The frame is the middle of a servo motor's body, 80 mm square at most. Datum: its front face; z runs rearward on the axis, +x is the cable side.
- It is 76 mm long, between a flange with a 73.96 mm spigot and a housing with a 74.96 mm one. Both are 3.5 mm long and carry O-rings.
- A steel stator, 75.09 mm across, enters from the rear and sits at z 18.5 to 60.5. It passes on 7.1 N m and 60 W, at up to 90 °C. A 2.5 mm dowel at +x, z 58.5, clocks it.
- Four M4 tie bolts pass at (35.8, 21.5) and its quarter turns.
- Four M5 screws with 10 mm washers, on a 90 mm circle at 45°, are driven from behind.
- At x 39.7 a 37 × 32 mm cap seals, centred on z 59.5, with M3 screws at y ±14.8. Under it are a 13.8 × 8.2 mm socket (y −3, z 68) and an M3 earth screw (y 12.8, z 69).
- IP65; 30,000 a year.

The section is the same from end to end, so I extrude it in 6063-T6 and saw, bore and mill it. The die gives the four tie-bolt ways and the hollowed corners. Each corner has a 5 mm radius centred close to its mounting screw, so a washer and a key fit behind the flange.

The stator must neither turn nor lose contact when hot. I bore its seat to 75 mm, 0.09 mm under the stator. Aluminium outgrows steel by 75 × 11.4e-6 × 70 = 0.06 mm at 90 °C, which leaves 0.03 mm of grip. The frame is heated to go over it. In front the bore is 74 mm, and the 0.5 mm step stops the stator at z 18.5.

Twelve fine grooves run along each edge of each flat. Under the cap they are milled away to a flat face, since a gasket would leak along them. That face holds the socket's window, the dowel hole and three M3 threads. At the cap screws the wall is about 5 mm thick, enough for a thread without a boss. Their two holes go right through it, outside the gasket, so thread locker must seal them to hold IP65.

The part in CadQuery (millimetres):

```python
"""Frame. z = 0 is its front face; sizes that end in _Y count from the motor's mounting face, FLANGE_T ahead of it."""

import cadquery as cq

FLANGE = 80
FLANGE_T = 8
LOBE, LOBE_R, RELIEF_R = 26.6, 4.5, 5  # half width of a flat, its edge radius, and the hollow behind a mounting hole, which takes a washer ISO 7089 M5
RIBS, RIB_FIRST, RIB_PITCH, RIB_DEPTH = 12, 14.4, 0.65, 0.2
FRAME_END_Y = 84
FRAME_L = FRAME_END_Y - FLANGE_T
TIE_AT = (35.8, 21.5)
TIE_HOLE = 4.5
CHAMFER = 0.4  # lead-in on turned edges
FRAME_FRONT_D, STATOR_SEAT_D = 74, 75
STACK_Y = 26.5
CLOCK_PIN = (2.5, 6)
CLOCK_Y = 66.5
DOWEL_FIT = 0.02
CAP_Y = 67.5
CAP_L = 32
CAP_PAD_X, CAP_PAD_Y = FLANGE / 2 - 0.3, CAP_Y - CAP_L / 2 - 0.5
CAP_SCREW_AT = 14.8
WINDOW_Y, WINDOW_AT, WINDOW_L, WINDOW_W, WINDOW_R = 76, -3, 8.4, 14, 2  # for the motor's socket
EARTH_Y, EARTH_AT = 77, 12.8
PAD_THREADS = [(-CAP_SCREW_AT, CAP_Y - FLANGE_T), (CAP_SCREW_AT, CAP_Y - FLANGE_T), (EARTH_AT, EARTH_Y - FLANGE_T)]


def quartered(x, y):
    """A point, and its place on each of the other three flats."""
    return [(x, y), (-y, x), (-x, -y), (y, -x)]


def body():
    """The body: a square with its corners hollowed for the mounting bolts."""
    hollows = cq.selectors.BoxSelector((-LOBE - 1, -LOBE - 1, 1), (LOBE + 1, LOBE + 1, FRAME_L - 1))
    return (
        cq.Workplane("XY")
        .rect(FLANGE, 2 * LOBE)
        .extrude(FRAME_L)
        .union(cq.Workplane("XY").rect(2 * LOBE, FLANGE).extrude(FRAME_L))
        .edges("|Z and (>X or <X or >Y or <Y)")
        .fillet(LOBE_R)
        .edges(hollows)
        .fillet(RELIEF_R)
    )


def extrusion():
    """The extruded section: a band of fine ribs along each edge of each flat, and a way for each tie bolt."""
    flanks = [(FLANGE / 2 - RIB_DEPTH * (0, 1, 1, 0)[k % 4], RIB_FIRST + k * RIB_PITCH / 4) for k in range(4 * RIBS)]
    grooves = (
        cq.Workplane("XY")
        .polyline([(FLANGE / 2 + 1, RIB_FIRST), (FLANGE / 2 + 1, flanks[-1][1]), *flanks[::-1]])
        .close()
        .extrude(FRAME_L)
        .mirror("XZ", union=True)
    )
    profile = body()
    for angle in (0, 90, 180, 270):
        profile = profile.cut(grooves.rotate((0, 0, 0), (0, 0, 1), angle))
    ties = cq.Workplane("XY").pushPoints(quartered(*TIE_AT)).circle(TIE_HOLE / 2).extrude(FRAME_L)
    return profile.cut(ties)


front, seat, shoulder = FRAME_FRONT_D / 2, STATOR_SEAT_D / 2, STACK_Y - FLANGE_T
bore = (
    cq.Workplane("XZ")
    .polyline([(0, 0), (front + CHAMFER, 0), (front, 2 * CHAMFER), (front, shoulder), (seat, shoulder),
               (seat, FRAME_L - 2 * CHAMFER), (seat + CHAMFER, FRAME_L), (0, FRAME_L)])
    .close()
    .revolve(360, (0, 0, 0), (0, 1, 0))
)

# the ribs are milled away under the outlet cap
pad = cq.Workplane("YZ", origin=(CAP_PAD_X, 0, 0))
milling = pad.center(0, CAP_PAD_Y - FLANGE_T).rect(2 * LOBE, FRAME_L, centered=(True, False)).extrude(1)

# window for the socket, hole for the stator's dowel, and threads for the cap and the earth
window = (
    pad.center(WINDOW_AT, WINDOW_Y - FLANGE_T)
    .rect(WINDOW_W, WINDOW_L)
    .extrude(-10)
    .edges("|X")
    .fillet(WINDOW_R)
)
dowel = pad.center(0, CLOCK_Y - FLANGE_T).circle((CLOCK_PIN[0] - DOWEL_FIT) / 2).extrude(-10)
threads = pad.pushPoints(PAD_THREADS).circle(3 / 2).extrude(-10)

result = extrusion().cut(bore).cut(milling).cut(window).cut(dowel).cut(threads)
```
